The camera head of a patrol robot is built on the bench and then screwed onto the robot's column as one unit. This part is the head's base. 200 a year.

Underneath:
- It stands flat on a 175 mm square cap with M8 threads on a 146 mm square, and is screwed down from above. Nothing may project below.

On top, about the same centre:
- A fixed steel spindle: flange 84 mm, spigot 49.94 mm wide and 5 mm long, four M6 threads, 9 mm deep, on a 68 mm circle, on the diagonals.
- A skirt ring, 143 mm inside and 163 mm outside, with four M4 threads on a 153 mm circle, in line with the sides.
- Cables come up into the spindle's 30 mm bore.

The head weighs up to 10 kg. Someone may push it sideways with 100 N, 173 mm above this part. It stands in the rain.

The spindle must stand square and central, so its spigot gets a 50 mm bore in a solid plate. I take 12 mm 6061, laser-cut to the cap's 175 mm square with 8 mm corners, and mill the rest from below in one clamping.

Spindle and ring are screwed on from underneath, which keeps their heads out of the rain. The underside must stay flat, so all eight heads sink into seats 7 mm deep; an M6 head is 6 mm high. Under each head 5 mm of metal remain. The sideways push makes 17 Nm, or about 180 N on each of two M6 screws 48 mm from the other pair.

Between the two rings of screws the plate needs no full thickness. A ring-shaped pocket from 88 to 138 mm, also 7 mm deep, saves 0.17 kg high up on the robot. Four 9 mm holes take the M8 screws. The plate is tumbled and powder coated, with the bore and the spindle's 84 mm seat on top masked: a coat of 0.06 to 0.1 mm would narrow the bore by 0.12 to 0.2 mm, and the spigot has only 0.06 mm of play.

CAD program (build123d, mm):

```python
"""Head plate."""

from math import cos, radians, sin
from build123d import *

SIDES = (1, -1)  # left, right
CUT = Mode.SUBTRACT
CLEAR = {2: 2.4, 3: 3.4, 4: 4.5, 5: 5.5, 6: 6.6, 8: 9, 10: 11}  # ISO 273 medium
COUNTERBORE = {4: 8, 6: 11}


def polar(r, angle):
    return r * cos(radians(angle)), r * sin(radians(angle))


def circle_of(count, d, start=0):
    return [polar(d / 2, start + 360 * k / count) for k in range(count)]


def corners(dx, dy, x=0, y=0):
    return [(x + i * dx / 2, y + j * dy / 2) for j in SIDES for i in SIDES]


PLATE_W = 175
PLATE_T = 12
PLATE_R = 8
HEAD_SCREWS = corners(146, 146)
SPINDLE_SCREWS, BASE_SCREWS = circle_of(4, 68, 45), circle_of(4, 153)


def plan(z=0):
    """Sketch in x and y, extruded upward."""
    return Plane.XY.offset(z)


def pad(plane, width, height, depth, spots=((0, 0),), radius=0, mode=Mode.ADD):
    with BuildSketch(plane) as sketch:
        with Locations(*spots):
            if 2 * radius >= min(width, height):
                SlotOverall(max(width, height), min(width, height), rotation=90 * (height > width))
            elif radius:
                RectangleRounded(width, height, radius)
            else:
                Rectangle(width, height)
    extrude(sketch.sketch, depth, dir=plane.z_dir, mode=mode)


def boss(plane, d, depth, spots=((0, 0),), mode=Mode.ADD):
    with BuildSketch(plane) as sketch:
        with Locations(*spots):
            Circle(d / 2)
    extrude(sketch.sketch, depth, dir=plane.z_dir, mode=mode)


def holes(plane, d, depth, spots=((0, 0),)):
    boss(plane, d, depth, spots, CUT)


def turned(profile, plane=Plane.XY, mode=Mode.ADD):
    """Revolves corners (radius, height) about the plane's normal."""
    with BuildSketch(Plane(plane.origin, plane.x_dir, -plane.y_dir)) as sketch:
        with BuildLine():
            Polyline(*profile, close=True)
        make_face()
    revolve(sketch.sketch, Axis(plane.origin, plane.z_dir), mode=mode)


def stepped(start, outside, inside=(), edge=0.5, grooves=()):
    """The half section of a turned piece from steps (diameter, up to). Outer corners have a lead-in chamfer, but not at the grooves' heights."""
    def run(steps):
        starts = [start] + [z for _, z in steps]
        return [point for (d, z), z0 in zip(steps, starts) for point in ((d / 2, z0), (d / 2, z))]

    sharp = [Vector(p) for p in run(outside) + run(inside or [(0, outside[-1][1])])[::-1]]
    profile = []
    for before, at, after in zip(sharp[-1:] + sharp, sharp, sharp[1:] + sharp[:1]):
        size = min(edge, (at - before).length / 2.5, (after - at).length / 2.5)
        if at.X > 0 and size > 0.1 and all(abs(at.Y - z) >= 2.5 for z in grooves) and (at - before).cross(after - at).Z > 0:
            profile += [at + (before - at).normalized() * size, at + (after - at).normalized() * size]
        else:
            profile.append(at)
    return [(round(p.X, 4), round(p.Y, 4)) for p in profile]


SPINDLE_PILOT, PLATE_SEAT, PLATE_POCKET = 50, 7, (88, 138)

with BuildPart() as plate:
    pad(plan(), PLATE_W, PLATE_W, PLATE_T, radius=PLATE_R)
    holes(plan(), SPINDLE_PILOT, PLATE_T)
    turned(stepped(0, [(PLATE_POCKET[1], PLATE_SEAT)], [(PLATE_POCKET[0], PLATE_SEAT)], 0), mode=CUT)
    holes(plan(), CLEAR[8], PLATE_T, HEAD_SCREWS)
    for d, spots in ((6, SPINDLE_SCREWS), (4, BASE_SCREWS)):
        holes(plan(), CLEAR[d], PLATE_T, spots)
        holes(plan(), COUNTERBORE[d], PLATE_SEAT, spots)

result = plate.part
```
